Turning this handle body tightens a bar clamp. It joins a steel spindle to a soft grip. Distances are from the end that faces the clamp.

- Spindle: 14 mm in diameter to 2 mm, tapering to 12 mm at 4 mm, then knurled to its end at 42 mm.
- Torque: 8 N m either way, by hand.
- Grip: a soft skin moulded over it from 11.5 to 98 mm. It is 33 mm across in front, 35.5 mm in the middle and 30.5 mm behind, needs 1.5 mm or more of thickness, must not creep round, and must end against firm edges.
- End cap: a 28 mm dome on a spigot 24.5 mm wide and 5 mm long, welded on behind at 102.5 mm.
- The clamp's screw boss, 25 mm across, comes within 13 mm of the front.
- Workshop use, with glue and dust. 10,000 a year.

Polypropylene suits both the soft skin, which bonds to it, and the welded cap. It is moulded straight onto the spindle. Over 38 mm of knurl, 8 N m makes a shear of only 8,000/(6 × π × 12 × 38) = 0.9 MPa.

A solid body nearly 30 mm thick would cool slowly and sink, so the core is hollow from behind: 24.5 mm at the mouth, with 0.5° of draft. A hub with a 2 mm wall surrounds the tang and stands on four spokes, each 1.5 mm thick. A front wall 4 mm thick joins them.

Under the grip the core is a slight barrel, 28, 29.5 and 27.5 mm across, which leaves a skin of 1.5 to 3 mm. Two flats, 28.5 mm apart, key the skin against turning.

The stepped collar in front and the ring behind rise to the grip's own diameters, 33 and 30.5 mm, so the skin ends flush against a shoulder. The collar's faces are slightly coned for draft.

The part in FreeCAD (millimetres):

```python
"""Handle core."""

import math

import FreeCAD as App
import Part
from FreeCAD import Vector

THREAD_D = 16
BALL_D, STEM_D, STEM_END = 10, 7, 4.5
THREAD_START = 9
THREAD_END = 60.5
SHANK_D, TAPER_L, HANDLE_Z = 14, 2, 73
TANG_D, TANG_L = 12, 42  # a diamond knurl locks it in the handle
COLLAR_D, COLLAR_L, COLLAR_R, STEP_R = 27, 7.5, 2, 1.2
GRIP_FROM, GRIP_TO, GRIP_D = 11.5, 98, (33, 35.5, 30.5)
END_RING_TO, END_RING_D = 102.5, 29.5
FACE_LEAN = 0.3  # the collar's faces are slightly coned, for draft
CORE_D, CORE_FLATS = (28, 29.5, 27.5), 28.5  # under the grip, which is a skin of 1.5 to 3
HOLLOW_D, HOLLOW_FLOOR, HOLLOW_DRAFT = 24.5, 4, 0.5
HANDLE_WALL = 2
SPOKE_T = 1.5

ORIGIN, Z_AXIS = Vector(0, 0, 0), Vector(0, 0, 1)


def revolved(points):
    """A round body about Z, from its (radius, z) profile."""
    profile = Part.makePolygon([Vector(r, 0, z) for r, z in points + points[:1]])
    return Part.Face(profile).revolve(ORIGIN, Z_AXIS, 360)


def spindle_blank():
    """Ball, stem, cone, thread blank and shank."""
    end = HANDLE_Z + TANG_L
    blank = revolved([
        (0, 0), (STEM_D / 2, 0), (STEM_D / 2, STEM_END), (THREAD_D / 2, THREAD_START),
        (THREAD_D / 2, THREAD_END), (SHANK_D / 2, THREAD_END + TAPER_L),
        (SHANK_D / 2, HANDLE_Z + TAPER_L), (TANG_D / 2, HANDLE_Z + 2 * TAPER_L),
        (TANG_D / 2, end), (0, end),
    ])
    return blank.fuse(Part.makeSphere(BALL_D / 2))


def barrel(diameters):
    """A round body over the grip's length, through its diameters at the front, the middle and the back."""
    stations = (GRIP_FROM, (GRIP_FROM + GRIP_TO) / 2, GRIP_TO)
    front, middle, back = [Vector(d / 2, 0, z) for d, z in zip(diameters, stations)]
    side = Part.Arc(front, middle, back).toShape()
    ends = Part.makePolygon([back, Vector(0, 0, GRIP_TO), Vector(0, 0, GRIP_FROM), front])
    return Part.Face(Part.Wire([side] + ends.Edges)).revolve(ORIGIN, Z_AXIS, 360)


def core_barrel():
    """Two flats key the grip to it."""
    flats = Part.makeBox(GRIP_D[1], CORE_FLATS, 2 * GRIP_TO, Vector(-GRIP_D[1] / 2, -CORE_FLATS / 2, 0))
    return barrel(CORE_D).common(flats)


def rims(body, z, reach):
    """The full circles of a round body that lie within reach of a height."""
    return [e for e in body.Edges if len(e.Vertexes) == 1 and abs(e.Vertexes[0].Z - z) < reach]


def handle_ends():
    """The stepped collar and the end ring, which the grip leaves bare."""
    collar = revolved([
        (0, 0), (SHANK_D / 2 + 1, 0), (COLLAR_D / 2 - FACE_LEAN, FACE_LEAN), (COLLAR_D / 2, COLLAR_L),
        (GRIP_D[0] / 2, COLLAR_L + FACE_LEAN), (GRIP_D[0] / 2, GRIP_FROM), (0, GRIP_FROM + 2 * FACE_LEAN),
    ])
    collar = collar.makeFillet(COLLAR_R, rims(collar, FACE_LEAN, 0.01))
    collar = collar.makeFillet(STEP_R, rims(collar, COLLAR_L, 1))
    end_ring = revolved([
        (0, GRIP_TO - 2 * FACE_LEAN), (GRIP_D[2] / 2, GRIP_TO), (END_RING_D / 2, END_RING_TO), (0, END_RING_TO),
    ])
    return collar.fuse(end_ring)


def handle_hollow():
    """The room in the core, open at the back; a hub round the tang stands in it on four spokes."""
    draft = math.tan(math.radians(HOLLOW_DRAFT))
    hub_top = TANG_L + HANDLE_WALL
    hub_r = TANG_D / 2 + HANDLE_WALL
    hollow = revolved([
        (hub_r + (hub_top - HOLLOW_FLOOR) * draft, HOLLOW_FLOOR),
        (HOLLOW_D / 2 - (END_RING_TO - HOLLOW_FLOOR) * draft, HOLLOW_FLOOR),
        (HOLLOW_D / 2, END_RING_TO), (0, END_RING_TO), (0, hub_top), (hub_r, hub_top),
    ])
    top, foot = SPOKE_T / 2, SPOKE_T / 2 + TANG_L * draft
    section = [(-foot, HANDLE_WALL), (foot, HANDLE_WALL), (top, hub_top), (-top, hub_top), (-foot, HANDLE_WALL)]
    profile = Part.makePolygon([Vector(-HOLLOW_D / 2, y, z) for y, z in section])
    spokes = Part.Face(profile).extrude(Vector(HOLLOW_D, 0, 0))
    for turn in (0, 90):
        hollow = hollow.cut(spokes.rotated(ORIGIN, Z_AXIS, turn))
    return hollow.removeSplitter()


result = (
    core_barrel()
    .fuse(handle_ends())
    .cut(handle_hollow())
    .cut(spindle_blank().translated(Vector(0, 0, -HANDLE_Z)))
    .removeSplitter()
)
Part.show(result)
```
